Each side of a robot's head has a round well that hides the head's drive or pivot screws and needs a lid, which also holds a small loudspeaker. From the flat face round the well, the well is 24 mm across and 6 mm deep; from 3.85 mm down it widens to 25.5 mm. The flat face itself is 35 mm across; above and in front, a wall rises up to 2 mm round it, sloping out from the face's edge to 37 mm. The loudspeaker has a 16 mm rim, 1.5 mm thick, and a smaller magnet 1.5 mm deep behind it; its sound has to get out, preferably downward. Service staff must be able to take the lid off with a thin blade, but a child's finger should not. Indoor use, with falls. 50 are made per year.

Screws in a lid would show and would need room beside the speaker, so I use clips that snap into the well's wider part. Sintered PA12 is tough enough to spring and needs no mould for the undercut barbs.

The disc is 34.4 mm across and 4.5 mm high, with a 1.5 mm roof. That is 0.3 mm clear all round. The face's full 35 mm would leave no gap at the foot of the wall round it: a disc sintered slightly too large rides up the slope, and its barbs may not catch. Three clips, 4 mm wide and 1 mm thick, start at the roof, not at the rim. That makes them 7.45 mm long down to the barb's crest. Bending 0.45 mm to enter the well strains them by 1.5 × 1 × 0.45/7.45² = 1.2 %, which nylon takes repeatedly. Their tips end 5.7 mm down, 0.3 mm above the floor.

The barb's holding side is a ramp, not a square hook. It drops 0.55 mm over 0.55 mm, which is 45°, so it resists a finger but slides for the blade while friction is under 1. A ramp that drops only 0.2 mm slides only while friction is under 0.2/0.55 = 0.36; dry nylon on nylon can exceed that, and the blade would then tear the clips. The lead below the ramp is 1.05 mm high, which brings the tips to their 5.7 mm. Bent by 0.45 mm, each clip presses outward with 3 × 1700 × 0.333 × 0.45/7.45³ = 1.85 N. With a friction of 0.3 to 0.5, the three then hold the disc with 10 to 17 N against a straight pull, and a finger slips off its sloping edge. A child's nail, though, could hook under the roof at an open mouth of the sound slot, which is 1.5 mm high. There the disc would tip about its upper edge, 32 mm away, and only the two lower clips would hold it, 23 mm from that edge: 2 × 23/32 × 3.4 to 5.5 N = 5 to 8 N, which a child can pull. So five ribs 1 mm wide divide that mouth, about 19 mm wide, into six openings of 2.7 mm at most, too narrow for a nail. They leave 14 mm of it open for the sound, and a blade 2 mm wide still goes in.

A ring inside seats the speaker's rim, and a widening slot under the roof leads the sound out at the lower edge.

The model, in FreeCAD:

```python
"""Ear disc. Clipped into the side of the head, with a seat for a speaker; z = 0 lies on the head. The three clips spring from its roof."""

import FreeCAD as App
import Part
from FreeCAD import Vector

WALL = 1.5  # shells
GAP = 0.3  # between the disc and the foot of the wall round the face
HEAD_OUT = 26.0
HEAD_FACE = 30.5
EAR_R, EAR_TOP_R = 17.5, 13.5  # the flat face round the well; the top of the disc
EAR_WELL, CLIP_L, CLIP_W, CLIP_T = 24.0, 3.9, 4.0, 1.0
BARB, BARB_RAMP, BARB_LEAD = 0.45, 0.55, 1.05  # how far the barb reaches past the well's wall; heights of its holding ramp, at 45 degrees, and of its lead
SPEAKER_D, SPEAKER_T = 16.0, 3.0
RIB_T, RIB_PITCH, RIB_IN = 1.0, 3.4, 10.0  # ribs in the mouth of the sound slot, which keep a nail out; they start so far below the middle, clear of the speaker's ring
Z_AXIS = Vector(0, 0, 1)


def outline(points):
    """A face with straight sides."""
    return Part.Face(Part.makePolygon(points + points[:1]))


def turned(profile):
    """Revolves a profile of (radius, z) points about the z axis."""
    return outline([Vector(x, 0, z) for x, z in profile]).revolve(Vector(0, 0, 0), Z_AXIS, 360)


r, high, seat = EAR_WELL / 2 - 0.1, HEAD_FACE - HEAD_OUT, SPEAKER_D / 2 + 0.1
roof, tip, crest = high - WALL, EAR_WELL / 2 + BARB, -CLIP_L - BARB_RAMP
end = crest - 0.2 - BARB_LEAD

ring = turned([(r - CLIP_T, roof), (r - CLIP_T, end), (r - 0.1, end), (tip, crest - 0.2), (tip, crest), (r, -CLIP_L), (r, roof)])
block = Part.makeBox(CLIP_W, CLIP_W, 4 * CLIP_L, Vector(r - CLIP_W / 2, -CLIP_W / 2, -2 * CLIP_L))
clips = [ring.common(block.rotated(Vector(0, 0, 0), Z_AXIS, angle)) for angle in (90, 210, 330)]

slot = outline([Vector(x, y, SPEAKER_T / 2) for x, y in [(-5, 0), (-11, -EAR_R), (11, -EAR_R), (5, 0)]])
slot = slot.extrude(Vector(0, 0, roof - SPEAKER_T / 2))
for k in range(-2, 3):
    slot = slot.cut(Part.makeBox(RIB_T, EAR_R, 2 * high, Vector(k * RIB_PITCH - RIB_T / 2, -RIB_IN - EAR_R, -high)))  # the five ribs stay in the rim

ear = turned([(0, roof), (seat - 1.5, roof), (seat - 1.5, SPEAKER_T / 2), (seat, SPEAKER_T / 2), (seat, 0), (seat + WALL, 0), (seat + WALL, roof), (r + 1, roof), (r + 1, 0),
              (EAR_R - GAP, 0), (EAR_R - GAP, 0.8), (EAR_TOP_R, high), (0, high)])
ear = ear.cut(slot).removeSplitter()  # the sound leaves underneath
ear = ear.fuse(clips).removeSplitter()

result = ear
Part.show(result)
```
